Two posts stand at the front corners of a benchtop instrument's frame and tie its base to a partition, a side rail, a sensor arm and a slide-on cover; the same piece should serve left and right, 80 a year. Measured from the centre of the foot, the base offers a 6 mm dowel at the centre and M5 screws from below at (-8.5, -4) and (8.5, 4). The partition, 1.5 mm sheet, lies 10 mm behind centre with M4 screws 49 and 214 mm up; behind it, on the right post only, an M8 screw holds the rail 1 mm right of centre and 143.5 mm up, and two M4 screws hold the arm at -8 and +10 mm, 268 mm up. The cover slides on from the front, one wall 16 mm to the left of the left post's centre and the other 16 mm to the right of the right post's, each with an M3 screw 96 mm up, and there is 278 mm of height under the lip at the rear of the cover's top. Loads are a few newtons.

The post mostly has to hold other pieces in place, so I mill it from 6061 flat bar, 32 x 20 mm over its pads and 274 mm tall. That leaves 6 mm above the centres of the sensor arm's screws.

The cover has one wall beside each post, on its outer side, and this would scrape along a post that reached the full 16 mm out to it over its whole height. I keep the sides 1 mm clear and let only a pad on each side, about 19 mm high around the M3 screw, come out to the wall. Ramps lead up to the pads, and a 1 mm chamfer along the front edges leads the cover onto them.

The foot has a blind 6 mm dowel hole that sets its place, and two M5 threads whose screws keep it from turning. The M8 screw's head sinks 8.5 mm into the front, which leaves 11.5 mm of metal under it. Both sides get the M3 thread and every post gets the rail's and arm's holes. The left one does not use them, but there is only one piece to make and stock.

CAD program (build123d, mm):

```python
"""Front upright."""

import math
from collections import namedtuple
from build123d import *

RIGHT = (1, 0, 0)
LEFT = (-1, 0, 0)
BACK = (0, 1, 0)
FRONT = (0, -1, 0)
DOWN = (0, 0, -1)
BOTH = (-1, 1)
SKIN = 1.5
COVER_PLAY = 1  # between a welded cover and the frame that it slides over
WIDTH = 425
SKIRT = 14.5
SILL = 186
INSIDE = WIDTH - SKIN  # inner face of the right wall
SEAM, REAR = -138, 218  # the console's rear face, the frame's rear face
WELL_FRONT = SEAM + SKIN
BRIDGE_X = 389
BASE_Z = SKIRT + SKIN
BASE_T = 10
FLOOR = BASE_Z + BASE_T
POST_T, FRONT_POST_W, FRONT_POST_TOP = 20, 30, 300
REAR_POST_W = 50
NARROW_POST_X = 143
CHEEK_SCREW_Z, CHEEK_PAD = 122, 20  # a cheek touches the frame only on a pad, below the middle of its free edge
FRONT_POSTS = [(x, SEAM - POST_T / 2, FLOOR) for x in (SKIN + COVER_PLAY + FRONT_POST_W / 2, INSIDE - COVER_PLAY - FRONT_POST_W / 2)]
REAR_POSTS = [(x, REAR - POST_T / 2, FLOOR) for x in (NARROW_POST_X, INSIDE - REAR_POST_W / 2)]
NARROW_PITCH = (8.5, 4)
WIDE_PITCH = (17, 0)
DOWEL_D = 6
DOWEL_L = 16
PROFILE = 30
SILL_AT = (INSIDE - PROFILE / 2, WELL_FRONT, SILL - SKIN - PROFILE / 2)
MAPPER_AT = (BRIDGE_X + SKIN, WELL_FRONT, 290)
MAPPER_T = 8
MAPPER_HOLES = 9
Screws = namedtuple("Screws", "name kind m length grip sink places")
CAP = "ISO4762"
BUTTON = "ISO7380"
SUNK = "ISO10642"
SHOULDER = "shoulder screw"
PITCH = {3: 0.5, 4: 0.7, 5: 0.8, 8: 1.25}
TAP_DRILL = {3: 2.5, 4: 3.3, 5: 4.2, 8: 6.8}
CLEARANCE = {3: 3.4, 4: 4.5, 5: 5.5, 8: 9}
COUNTERBORE = {3: 6.5, 4: 8, 5: 10, 8: 15}
HEADS = {CAP: {3: (5.5, 3), 4: (7, 4), 5: (8.5, 5), 8: (13, 8)}, BUTTON: {3: (5.7, 1.65), 4: (7.6, 2.2), 5: (9.5, 2.75)},
         SUNK: {3: (6.72, 1.86), 4: (8.96, 2.48), 5: (11.2, 3.1)}, SHOULDER: {4: (9, 4)}}
SCREWS = []


def facing(at, way, across=None):
    """A place whose z axis points the given way."""
    return Plane(at, x_dir=across or (BACK if way in (LEFT, RIGHT) else RIGHT), z_dir=way).location


def screws(name, kind, m, length, grip, out, heads, sink=0):
    """Screws that enter a face at `heads`, sit `sink` below it, and pass `grip` before their thread takes."""
    SCREWS.append(Screws(name, kind, m, length, grip, sink, [facing(Vector(at) - Vector(out) * sink, out) for at in heads]))
    return SCREWS[-1]


UPRIGHT_SCREWS = screws("Upright screw", CAP, 5, 16, 5, DOWN,
                        [(x + s * a, y + s * b, BASE_Z) for (x, y, _), (a, b) in zip(FRONT_POSTS + REAR_POSTS, 3 * [NARROW_PITCH] + [WIDE_PITCH])
                         for s in BOTH], 5)
BULKHEAD_SCREWS = screws("Bulkhead screw", BUTTON, 4, 8, SKIN, BACK, [(x, WELL_FRONT, z) for x, _, _ in FRONT_POSTS for z in (75, 240)])
SILL_FRONT_SCREWS = screws("Sill front screw", CAP, 8, 30, 13, FRONT, [(SILL_AT[0], SEAM - POST_T, SILL_AT[2])], 8.5)
MAPPER_SCREWS = screws("Mapper arm screw", CAP, 4, 30, POST_T + SKIN, FRONT,
                       [(SILL_AT[0] + s * MAPPER_HOLES, SEAM - POST_T, MAPPER_AT[2] + MAPPER_T / 2) for s in BOTH])
LEFT_CHEEK_SCREWS = screws("Left cheek screw", BUTTON, 3, 8, SKIN, LEFT, [(0, FRONT_POSTS[0][1], CHEEK_SCREW_Z)])
RIGHT_CHEEK_SCREWS = screws("Right cheek screw", BUTTON, 3, 8, SKIN, RIGHT, [(WIDTH, FRONT_POSTS[1][1], CHEEK_SCREW_Z)])
CUT = Mode.SUBTRACT
POINT = math.tan(math.radians(20))  # cone of a 140 degree drill


def at_y(y):
    return Plane.XZ.offset(-y)


def outline(*corners):
    """A sketch through corners (u, v) or (u, v, radius)."""
    with BuildSketch() as shape:
        Polygon(*[c[:2] for c in corners], align=None)
        for u, v, *radius in corners:
            if radius:
                fillet(shape.vertices().sort_by_distance((u, v, 0))[0], radius[0])
    return shape.sketch


def turned(*corners):
    """A solid of revolution about z from corners (r, z)."""
    with BuildPart() as solid:
        with BuildSketch(Plane.XZ):
            add(outline(*corners))
        revolve(axis=Axis.Z)
    return solid.part


def prism(section, plane, amount):
    with BuildPart() as solid:
        with BuildSketch(plane):
            add(section)
        extrude(amount=amount)
    return solid.part


def sink_tool(tool, origin, places):
    """Cuts the tool at each place; origin is where the piece stands in the product."""
    with Locations(*[Pos(-Vector(origin)) * at for at in places]):
        add(tool, mode=CUT)


def clearance_holes(origin, *groups):
    for s in groups:
        r, head = CLEARANCE[s.m] / 2, HEADS[s.kind][s.m][0] / 2
        mouth = [(0, 0), (head, 0), (r, r - head)] if s.kind == SUNK else [(0, 0), (r, 0)]
        if s.sink:
            mouth = [(0, s.sink), (COUNTERBORE[s.m] / 2, s.sink), (COUNTERBORE[s.m] / 2, 0), (r, 0)]
        sink_tool(turned(*mouth, (r, -s.grip), (0, -s.grip)), origin, s.places)


def blind_thread(m, top, engaged):
    """A tapped hole: the thread runs 1.5 pitches past the screw, the drill three more."""
    end = top - math.ceil(engaged + 1.5 * PITCH[m])
    core, floor = TAP_DRILL[m] / 2, end - math.ceil(6 * PITCH[m]) / 2
    return turned((0, top), (m / 2, top), (m / 2, end), (core, end), (core, floor), (0, floor - core * POINT))


def tapped_holes(origin, *groups, through=0):
    for s in groups:
        tool = turned((0, -s.grip), (s.m / 2, -s.grip), (s.m / 2, -s.grip - through), (0, -s.grip - through)) if through else blind_thread(s.m, -s.grip,
                s.length - s.grip)
        sink_tool(tool, origin, s.places)


def pin_hole(d, depth):
    """A blind reamed hole below z = 0, with lead-in and the drill's point."""
    core = d / 2 - 0.1
    return turned((0, 0), (d / 2 + 0.4, 0), (d / 2, -0.4), (d / 2, -depth), (core, -depth), (core, -depth - 0.3), (0, -depth - 0.3 - core * POINT))


ORIGIN = (0, 0, 0)


def dowel_hole():
    with Locations(facing(ORIGIN, DOWN)):
        add(pin_hole(DOWEL_D, DOWEL_L / 2 + 1), mode=CUT)


half, z = FRONT_POST_W / 2, CHEEK_SCREW_Z - FLOOR
side = [(half, 0), (half, z - CHEEK_PAD, 12), *[(half + COVER_PLAY, z + s * CHEEK_PAD / 2, 12) for s in BOTH], (half, z + CHEEK_PAD, 12),
        (half, FRONT_POST_TOP - FLOOR)]
with BuildPart() as post:
    add(prism(outline(*side, *[(-x, *rest) for x, *rest in reversed(side)]), at_y(POST_T / 2), POST_T))
    chamfer(post.edges().group_by(Axis.Y)[0], COVER_PLAY)  # leads the cheek onto its pad
    dowel_hole()
    tapped_holes(FRONT_POSTS[0], LEFT_CHEEK_SCREWS)
    tapped_holes(FRONT_POSTS[1], RIGHT_CHEEK_SCREWS, UPRIGHT_SCREWS, BULKHEAD_SCREWS)
    clearance_holes(FRONT_POSTS[1], SILL_FRONT_SCREWS, MAPPER_SCREWS)

result = post.part
```
